The installer lays and punches eight wires in this piece. Datum: centre of the housing's rim, z up.

Wires: 1.0 over insulation, arriving in twisted pairs from a 6 mm cable on the z axis. Blades stand at y = ±6.3, x = ±1.95 and ±5.85, turned 45 degrees. They are 0.4 thick, 3.8 wide up to z = 0.6 and 2.8 above, with 3.0 barbs at z = 0.9 and tops at z = 9. They need 0.15 a side to spread.

Housing: pocket 14.9 x 17.7; rim tabs 7.8 wide and 1.7 high beside it; catch ledges facing down at z = −1.95, x = ±7.45, y = ±1.45. Four notches in the pocket's end walls, 0.3 deep, run from x = ±5.1 to ±7.2 and from the rim down to z = −0.8. Board top z = −0.7, solder joints 0.5 high in the middle; side notches 4.8 wide from x = ±5.7, one key notch 2 wide beyond y = −7.3; all four corners cut away beyond x = ±4.2 and y = ±7.5.

A removable cover's nubs reach y = ±8.2 at z = 8, x = −3.9 (far side) and 3.9 (near). Ports at 18.5 centres, V-0, 2,000,000 a year.

Everything enters along z, so I mould it along z in PC V0. Two slides form the cover's grooves and the round seats that hold a wire before it is punched.

Each row has five towers. Two of them are pointed, at x = ±3.9; they rise to 11.5, 2.5 above the blades, and part the twisted pairs. The slots are 0.7 wide, so they grip 1.0 insulation on both sides of the blade, and their floor at about 5.5 stops the wire. An 8 mm channel between the rows takes the cable and also clears the rim tabs.

From below, a funnel leads each blade into a 2.9 x 0.5 waist where its barbs bite, and the funnel's roof traps the shoulders. Above that the pocket opens to 3.4 x 0.9 for the tines.

Two side hooks, each with two barbs, snap under the ledges. A key on one side fits the board's notch, so the block goes on one way only.

The part in CadQuery (millimetres):

```python
"""Terminal block."""

from math import radians, tan
import cadquery as cq

DRAFT = 0.5
SLOPE = tan(radians(DRAFT))
SIDES = (1, -1)
PLAY = 0.1
BODY_D = 19.6
BODY_CHAMFER = 0.5
RIM_Z = 19
TAB_H = 1.7
TOOTH_LAND = 0.4
POCKET_W = 14.9
POCKET_D = 17.7
BOARD_Z = 16.7
NOTCH_X, NOTCH_DEPTH, NOTCH_H = (5.1, 7.2), 0.3, 0.7
BLADE_PITCH = 3.9
ROW_Y = 6.3
SLOTS_X = [(i - 1.5) * BLADE_PITCH for i in range(4)]
BLADES = [(x, s * ROW_Y, 45 if s * x > 0 else -45) for s in SIDES for x in SLOTS_X]  # x, y and turn
BOARD_T = 1.6
KEY_NOTCH_Y = -7.3
BLOCK_W, CHANNEL_W, BAND_H, BAND_KNEE, BAND_LEAN = 16.4, 8, 3.3, 1.9, 0.25
TOWER_Y, TOWER_KNEE, TOWER_H, PEAK_H, PEAK_W, PEAK_D, FLAT_V = 8.6, 9, 10.5, 11.5, 0.5, 2.6, 0.85
SLOT_W, SLOT_Z, GRIP_D, GRIP_Z, GRIP_DEPTH = 0.7, 5.5, 1.1, 8.3, 1.1
SLOT_LEAD = 0.5  # each slot's floor falls away toward the cable
BUTTRESS_W, BUTTRESS_TOP_W, BUTTRESS_Y = 1.6, 1, (9.5, 9.3)
GROOVE_W, GROOVE_DEPTH, GROOVE_Z = 1.2, 0.5, 8.4
SPIGOT_W, SPIGOT_D, SPIGOT_Z = POCKET_W - 3 * PLAY, POCKET_D - 3 * PLAY, BOARD_Z + BOARD_T + 2 * PLAY - RIM_Z
FOOT_X, FOOT_Y, FOOT_Z, KEY_W, KEY_Z = 4.6, 7.65, -2.2, 1.4, -3
REBATE_X, REBATE_Y = 6.4, 8.1  # in each foot, it passes the shoulder of the corner blade
HOOK_W, HOOK_T, HOOK_X, HOOK_Z, HOOK_TIP_Z = 4.2, 1.2, 7.8, -2.1, -3.7
HOOK_BARB_W = 1.3  # two barbs on each hook, so that a rib carries the housing's thin wall between them
HOOK_BARBS_Y = [s * (HOOK_W - HOOK_BARB_W) / 2 for s in SIDES]
FUNNEL, FUNNEL_Z = (4, 1), 0.65  # it leads each blade in, and its roof traps the shoulders
WAIST, WAIST_Z = (2.9, 0.5), 1.5  # the blade's barbs bite here
BLADE_POCKET = (3.4, 0.9)  # room for the tines to spread and twist
HOLLOW_W, HOLLOW_D, HOLLOW_Z = 9, 11, 0.5  # room for the solder joints


def span(width, centre=0):
    return centre - width / 2, centre + width / 2


def slab(x, y, z, taper=0):
    """A block between two x, two y and two z; with a taper it narrows from the first z to the second."""
    plane = cq.Plane(origin=(sum(x) / 2, sum(y) / 2, z[0]), xDir=(1, 0, 0), normal=(0, 0, z[1] - z[0]))
    return cq.Workplane(plane).rect(abs(x[1] - x[0]), abs(y[1] - y[0])).extrude(abs(z[1] - z[0]), taper=taper)


def across(points, x):
    """A side outline (y, z), extruded between two x."""
    return cq.Workplane("YZ", origin=(x[0], 0, 0)).polyline(points).close().extrude(x[1] - x[0])


def along(points, y):
    """A front outline (x, z), extruded between two y."""
    return cq.Workplane("XZ", origin=(0, y[1], 0)).polyline(points).close().extrude(y[1] - y[0])


def mirrored(half):
    """The whole of a symmetric outline."""
    return half + [(-u, v) for u, v in half[::-1]]


def blade_pocket():
    """The room for one blade: a funnel and a waist from the underside, and the tines' pocket, open to the top."""
    funnel = slab(span(FUNNEL[0]), span(FUNNEL[1]), (SPIGOT_Z, FUNNEL_Z), taper=DRAFT).intersect(
        across(mirrored([(FUNNEL[1] / 2, SPIGOT_Z), (WAIST[1] / 2, FUNNEL_Z)]), span(FUNNEL[0]))
    )
    waist = slab(span(WAIST[0]), span(WAIST[1]), (FUNNEL_Z, WAIST_Z), taper=DRAFT)
    tines = slab(span(BLADE_POCKET[0]), span(BLADE_POCKET[1]), (PEAK_H, WAIST_Z), taper=DRAFT)
    return funnel.union(waist).union(tines)


def tower_row():
    """The far row of five towers on its band, with four wire slots."""
    inner, outer, lean = CHANNEL_W / 2, BODY_D / 2, SLOPE * TOWER_KNEE
    row = across([(inner, 0), (outer, 0), (outer, BAND_KNEE), (outer - BAND_LEAN, BAND_H), (TOWER_Y, BAND_H), (TOWER_Y - lean, TOWER_KNEE),
                  (ROW_Y + PEAK_D / 2, PEAK_H), (ROW_Y - PEAK_D / 2, PEAK_H), (inner + lean, TOWER_KNEE)], span(BLOCK_W))
    first, second = SLOTS_X[2:]
    mouth, floor = SLOT_W / 2 + SLOPE * (TOWER_KNEE - SLOT_Z), SLOT_Z + SLOT_W / 2 + PLAY / 2
    front = mirrored([(BLOCK_W / 2, 0), (BLOCK_W / 2 - lean, TOWER_KNEE), (BLOCK_W / 2 - BAND_LEAN, TOWER_H), (second + FLAT_V, TOWER_H),
                      (second + mouth, TOWER_KNEE), (second + SLOT_W / 2, floor), (second - SLOT_W / 2, floor), (second - mouth, TOWER_KNEE),
                      (BLADE_PITCH + PEAK_W / 2, PEAK_H), (BLADE_PITCH - PEAK_W / 2, PEAK_H),
                      (first + mouth, TOWER_KNEE), (first + SLOT_W / 2, floor), (first - SLOT_W / 2, floor), (first - mouth, TOWER_KNEE),
                      (first - FLAT_V, TOWER_H)])
    row = row.intersect(along(front, (0, outer)))
    row = row.cut(cq.Workplane("XZ").pushPoints([(x, floor) for x in SLOTS_X]).circle(SLOT_W / 2).extrude(-outer))
    # Chamfered corners, a buttress under each slot and a lead behind it, and the groove for the cap's nub
    row = row.cut(cq.Workplane("XY").pushPoints([(x, outer) for x in span(BLOCK_W)]).polygon(4, 2 * BODY_CHAMFER).extrude(BAND_H))
    for x in SLOTS_X:
        buttress = (
            cq.Workplane("XY", origin=(x, TOWER_Y - PLAY, BAND_H))
            .rect(BUTTRESS_W, BUTTRESS_Y[0] - TOWER_Y + PLAY, centered=(True, False))
            .workplane(offset=SLOT_Z - BAND_H)
            .rect(BUTTRESS_TOP_W, BUTTRESS_Y[1] - TOWER_Y + PLAY, centered=(True, False))
            .loft(ruled=True)
        )
        lead = across([(inner, floor), (inner, SLOT_Z - SLOT_LEAD), (inner + SLOT_LEAD, SLOT_Z), (inner + SLOT_LEAD, floor)], span(SLOT_W, x))
        row = row.union(buttress).cut(lead)
    return row.cut(slab(span(GROOVE_W, -BLADE_PITCH), (TOWER_Y - GROOVE_DEPTH, TOWER_Y), (BAND_H, GROOVE_Z)))


end = SPIGOT_W / 2
row = tower_row()
block = row.union(row.rotate((0, 0, 0), (0, 0, 1), 180))
# Channel floor, spigot, feet, hooks and the key that lets the block onto the board one way only
block = (
    block.union(slab(span(SPIGOT_W), span(CHANNEL_W + 2 * PLAY), (0, TAB_H)))
    .union(slab(span(SPIGOT_W), span(SPIGOT_D), (0, SPIGOT_Z)))
    .union(slab(span(KEY_W), (KEY_NOTCH_Y - 2 * PLAY, -SPIGOT_D / 2), (SPIGOT_Z, KEY_Z)))
)
for s in SIDES:
    for t in SIDES:
        block = (
            block.union(slab((s * FOOT_X, s * end), (t * FOOT_Y, t * SPIGOT_D / 2), (SPIGOT_Z, FOOT_Z)))
            .union(slab((s * (NOTCH_X[0] + PLAY), s * (NOTCH_X[1] - PLAY)), (t * FOOT_Y, t * (SPIGOT_D / 2 + NOTCH_DEPTH)), (0, -NOTCH_H)))
            .cut(slab((s * REBATE_X, s * end), (t * FOOT_Y, t * REBATE_Y), (SPIGOT_Z, FOOT_Z)))
        )
    arm = [(end - HOOK_T, SPIGOT_Z), (end, SPIGOT_Z), (end, HOOK_TIP_Z), (end - HOOK_T + TOOTH_LAND, HOOK_TIP_Z), (end - HOOK_T, HOOK_TIP_Z + TOOTH_LAND)]
    barb = [(end, HOOK_Z), (HOOK_X, HOOK_Z), (HOOK_X, HOOK_Z - 2 * PLAY), (end, HOOK_TIP_Z)]
    block = block.union(along([(s * x, z) for x, z in arm], span(HOOK_W)))
    for y in HOOK_BARBS_Y:
        block = block.union(along([(s * x, z) for x, z in barb], span(HOOK_BARB_W, y)))

block = block.cut(slab(span(HOLLOW_W), span(HOLLOW_D), (SPIGOT_Z, HOLLOW_Z)))
pocket = blade_pocket()
for x, y, angle in BLADES:
    block = block.cut(pocket.rotate((0, 0, 0), (0, 0, 1), angle).translate((x, y, 0)))

# A round seat in the outer half of each slot holds the wire until it is punched down
for s in SIDES:
    block = block.cut(
        cq.Workplane("XZ")
        .workplane(offset=s * (TOWER_Y - GRIP_DEPTH))
        .pushPoints([(x, GRIP_Z) for x in SLOTS_X])
        .circle(GRIP_D / 2)
        .extrude(s * GRIP_DEPTH)
    )

result = block
```
